The barrel of a toy gearmotor must hold the motor can and act as the fixed outer gear of two planetary stages. Distances run rearward from the output face.
- Planets: three per stage, 15 teeth, module 0.4, acetal, 3 mm wide, centred 5.4 mm from the axis. The stages start at 9.8 and 14.4 mm.
- Can: 20.1 mm across, 15.1 mm over its flats, front face at 19.1 mm, 25 mm long, with a 6.1 x 1.6 mm front boss.
- The nose piece ends at 10 mm, with a 22 mm bore from 7 mm that two pads, 6 mm wide and in line with the tabs, narrow to 10.3 mm from the axis. Its two tabs, 45 degrees either side of the top, lie 10.8 mm from the axis and reach 18 mm, with 0.5 mm barbs inward. Its base plate lies 11 mm below the axis.
- The cap closes at 46.9 mm; a bead 7.7 mm wide and 0.35 mm proud sits at each side of its spigot.
- A flat lead, 5.2 x 1.3 mm, leaves upward there and must be held.
- Output torque 0.11 N m stalled; outside 24 mm; 20,000 a year.

PA6 is tough, and it wears well against acetal planets. Both stages share one ring of 2 × (5.4 + 3) / 0.4 = 42 teeth, 7.8 mm long, so the gears line up from a single cavity. At stall the ring takes 110 × (1 − 1/4.5) = 86 N mm from the output stage, the harder loaded of the two. Over three planets at 8.4 mm radius that is 3.4 N a mesh, light for teeth engaged over 3 mm.

Behind the ring, a 1.6 mm bulkhead with a 6.25 mm hole centres the can on its boss. The room behind is 20.3 mm across, and four ribs with faces 15.3 mm apart keep the can from turning.

Recesses in the outside take the nose's tabs, barbs and pads, and a flat below clears the base plate by 0.1 mm. At the tail a notch 1.1 mm deep pinches the 1.3 mm lead. Grooves inside take the cap's beads. They strip off the core, so the mould's outer slides draw first and let the wall swell. There are three, one square to each tab and one from below: a sleeve drawn along the axis would lock in the barbs' pockets and in the two 3 x 1.6 mm windows behind them.

The model, in build123d:

```python
"""Motor housing. The ring gear of both stages in front, a bulkhead that centres the can, and the can's room behind.
z is the motor's axis, with the output face at z = 0 and the rear toward -z; y is up."""

from math import acos, cos, degrees, pi, radians, sin, tan
from build123d import *

PITCH = 8
DRAFT = 0.5
SLOPE = tan(radians(DRAFT))
WALL = 1.2
END_PLAY = 0.1
PRESSURE = 20
BACKLASH = 0.08  # off each tooth of module 1; this ring's teeth lose half as much
ADDENDUM, DEDENDUM = 0.8, 1.3
MOTOR_D, MOTOR_L = 24, 48
NOSE_L = 10
NOSE_BORE = 22
BASE_Y = -12.6
BASE_H = 1.6
TAB_ANGLES = (45, 135)
TAB_R, TAB_ROOT, TAB_TIP, TAB_END = 10.8, 10, 6, 18
BARB_H, BARB_L = 0.5, 1.6
FACET_R, FACET_W, FLUTE_W, FLUTE_H = 11.4, 3.6, 2.4, 0.8
LATCH_W, LATCH_L, LATCH_Z = 3, 1.6, -21.5
FINE_MODULE = 0.4
SUN_TEETH = 12
PLANET_TEETH = 15
RING_TEETH = SUN_TEETH + 2 * PLANET_TEETH
SUN_SHIFT = 0.25
PLANET_W = 3
TOOTH_LEAD = 0.3
CARRIER_T = 1.4
OUTPUT_L = 8.3
STAGE_2_Z = -OUTPUT_L - CARRIER_T - END_PLAY  # front faces of the planets
STAGE_1_Z = STAGE_2_Z - PLANET_W - CARRIER_T - 2 * END_PLAY
BULKHEAD_Z, BULKHEAD_T = STAGE_1_Z - PLANET_W - END_PLAY, 1.6
CAN_Z = BULKHEAD_Z - BULKHEAD_T
CAN_D, CAN_FLATS, CAN_L, CAN_CAP = 20.1, 15.1, 25, 5  # size 130 motor
CAN_BOSS_D = 6.1
ROOM_D, ROOM_FLATS = 20.3, 18.6
END_CAP_T, END_CAP_SPIGOT = 1.1, 2.4
BEAD_H, BEAD_W = 0.35, 8  # the cap's two beads
CORE_D, CORES, LEAD_GAP = 1.3, 4, 1.1  # the ribbon lead, and the gap that pinches it
DOOR_GAP = 0.15


def polar(r, angle, centre=(0, 0)):
    return centre[0] + r * cos(radians(angle)), centre[1] + r * sin(radians(angle))


def turned(*profile):
    """A solid of revolution about z, from (radius, z) corners."""
    with BuildPart() as body:
        with BuildSketch(Plane.XZ):
            with BuildLine():
                Polyline(*profile, close=True)
            make_face()
        revolve(axis=Axis.Z)
    return body.part


def teeth_outline(teeth, module=1, shift=0, tip=ADDENDUM, root=DEDENDUM, thin=BACKLASH, phase=0, cone=0, neck=None):
    """Involute teeth, the first at phase pitches from +x; neck: their width at the root, if undercut.
    With a cone angle: a bevel gear's section through its outer pitch circle."""
    pitch_r, alpha, lean = module * teeth / 2, radians(PRESSURE), radians(cone)
    virtual_r = pitch_r / cos(lean)
    base_r = virtual_r * cos(alpha)

    def flank(h):
        roll = acos(min(base_r / (virtual_r + h), 1))
        half = (module * (pi / 2 + 2 * shift * tan(alpha)) - thin) / (2 * virtual_r) + tan(alpha) - alpha - tan(roll) + roll
        r = pitch_r + h * cos(lean)
        return r / (1 - h * sin(lean) * tan(lean) / pitch_r), degrees(half * (virtual_r + h) / r)

    top, bottom = module * (tip + shift), module * (shift - root)
    start = bottom if base_r - virtual_r < bottom + 0.2 * module else base_r - virtual_r
    side = [flank(h) for h in (start, (start + top) / 2, top)]
    foot = flank(bottom)
    if neck:
        foot = foot[0], degrees(neck / 2 / foot[0])
    with BuildLine() as tooth:
        for way in (1, -1):
            ThreePointArc(*(polar(r, way * half) for r, half in side))
            if start > bottom:
                Line(polar(foot[0], way * foot[1]), polar(side[0][0], way * side[0][1]))
        Line(polar(side[-1][0], -side[-1][1]), polar(*side[-1]))
        Line(polar(*foot), polar(foot[0], 360 / teeth - foot[1]))
    return Sketch([Face(Wire([edge.rotate(Axis.Z, (k + phase) * 360 / teeth) for k in range(teeth) for edge in tooth.edges()]))])


def round_bar(d, z0, z1, x=0, y=0):
    with BuildPart() as part:
        with Locations((x, y, (z0 + z1) / 2)):
            Cylinder(d / 2, abs(z1 - z0))
    return part.part


def block(xs, ys, zs):
    with BuildPart() as part:
        with Locations((sum(xs) / 2, sum(ys) / 2, sum(zs) / 2)):
            Box(*(abs(b - a) for a, b in (xs, ys, zs)))
    return part.part


def tab_plane(angle, r):
    """Flat on the motor's side, facing outward: its x runs round the motor, its y along the axis."""
    return Plane(polar(r, angle), polar(1, angle + 90), polar(1, angle))


def tab_outline(gap):
    with BuildSketch() as outline:
        root, tip = TAB_ROOT / 2 + gap, TAB_TIP / 2 + gap
        Polygon((root, 1 - NOSE_L), (-root, 1 - NOSE_L), (-tip, -NOSE_L - 3), (0.1 - tip, -TAB_END - gap), (tip - 0.1, -TAB_END - gap), (tip, -NOSE_L - 3), align=None)
    return outline.sketch


def motor_room(grow=0):
    with BuildSketch() as room:
        Circle(ROOM_D / 2 + grow)
        Rectangle(MOTOR_D, ROOM_FLATS + 2 * grow, mode=Mode.INTERSECT)
    return room.sketch


def cap_beads(play):
    """One at each side of the cap's spigot, so far inside its groove in the housing."""
    inside = END_CAP_T - MOTOR_L
    r, low, high = ROOM_D / 2 + (CAN_Z - inside) * SLOPE - play, inside + 0.6 + play, inside + END_CAP_SPIGOT - 0.1 - play
    with BuildPart() as beads:
        add(turned((r - 0.5, low), (r - 0.1, low), (r + BEAD_H, low + 0.45), (r + BEAD_H, low + 0.65), (r - 0.1, high), (r - 0.5, high)))
        Box(MOTOR_D, BEAD_W - 10 * play, 2 * MOTOR_L, mode=Mode.INTERSECT)
    return beads.part


def lead_way(depth):
    """Where the ribbon leaves, upward between housing and cap."""
    half, inside = CORES * CORE_D / 2 + 0.3, END_CAP_T - MOTOR_L
    return block((-half, half), (CAN_D / 3, MOTOR_D), (inside, inside + depth))


def fluting(angle, start):
    """A flat behind a snap tab with a flute at each side, from start to the motor's tail."""
    flat, edge = FACET_W / 2, FACET_W / 2 + FLUTE_W
    half = [(0, flat), (-FLUTE_H, edge), (2, edge + END_PLAY)]
    with BuildPart() as cut:
        with BuildSketch(Plane((*polar(FACET_R, angle), start), polar(1, angle), (0, 0, -1))):
            Polygon(*half, *((r, -u) for r, u in reversed(half)), align=None)
        extrude(amount=MOTOR_L)
    return cut.part


r, end = MOTOR_D / 2, END_CAP_T - MOTOR_L
front, teeth_z = -OUTPUT_L, STAGE_2_Z + END_PLAY
with BuildSketch(Plane.XY.offset(-NOSE_L)) as outline:
    Circle(r)
    with Locations((0, BASE_Y + BASE_H + END_PLAY)):
        Rectangle(MOTOR_D, MOTOR_D, align=(Align.CENTER, Align.MIN), mode=Mode.INTERSECT)
with BuildSketch(Plane.XY.offset(CAN_Z)) as ribs:
    with GridLocations(PITCH, CAN_FLATS + 0.2 + 3, 2, 2):
        Rectangle(WALL, 3)
with BuildPart() as part:
    extrude(outline.sketch, -NOSE_L - end, dir=(0, 0, -1), taper=DRAFT)
    add(round_bar(NOSE_BORE - 0.3, front, -NOSE_L))
    mouth = FINE_MODULE * (RING_TEETH + 3) / 2
    add(turned((0, front), (mouth + 0.2, front), (mouth, teeth_z), (mouth - 1, teeth_z - TOOTH_LEAD), (0, teeth_z - TOOTH_LEAD)), mode=Mode.SUBTRACT)
    ring = teeth_outline(RING_TEETH, FINE_MODULE, -SUN_SHIFT, tip=1.15, root=0.6, thin=-BACKLASH / 2, phase=0.5)
    extrude(Pos(0, 0, BULKHEAD_Z) * ring, teeth_z - BULKHEAD_Z, dir=(0, 0, 1), mode=Mode.SUBTRACT)
    extrude(Pos(0, 0, CAN_Z) * motor_room(), CAN_Z - end, dir=(0, 0, -1), taper=-DRAFT, mode=Mode.SUBTRACT)
    extrude(ribs.sketch, CAN_L - 2 * CAN_CAP, dir=(0, 0, -1), taper=DRAFT)
    add(round_bar(CAN_BOSS_D + 0.15, CAN_Z, BULKHEAD_Z), mode=Mode.SUBTRACT)
    add([lead_way(LEAD_GAP), cap_beads(0)], mode=Mode.SUBTRACT)
    for angle in TAB_ANGLES:
        add(fluting(angle, -NOSE_L), mode=Mode.SUBTRACT)
        with Locations(tab_plane(angle, FACET_R)):
            add(block((-LATCH_W / 2, LATCH_W / 2), (LATCH_Z, LATCH_Z + LATCH_L), (-2, 1)), mode=Mode.SUBTRACT)
        with Locations(tab_plane(angle, TAB_R - END_PLAY)):
            add(block((-TAB_TIP / 2, TAB_TIP / 2), (-TAB_END - END_PLAY, BARB_L - TAB_END + END_PLAY), (-BARB_H, 1)), mode=Mode.SUBTRACT)
            add(block((-TAB_ROOT / 2, TAB_ROOT / 2), (front, -NOSE_L - END_PLAY), (-BARB_H, 2)), mode=Mode.SUBTRACT)
        extrude(tab_plane(angle, TAB_R - END_PLAY) * tab_outline(DOOR_GAP), 2, mode=Mode.SUBTRACT)

result = part.part
```
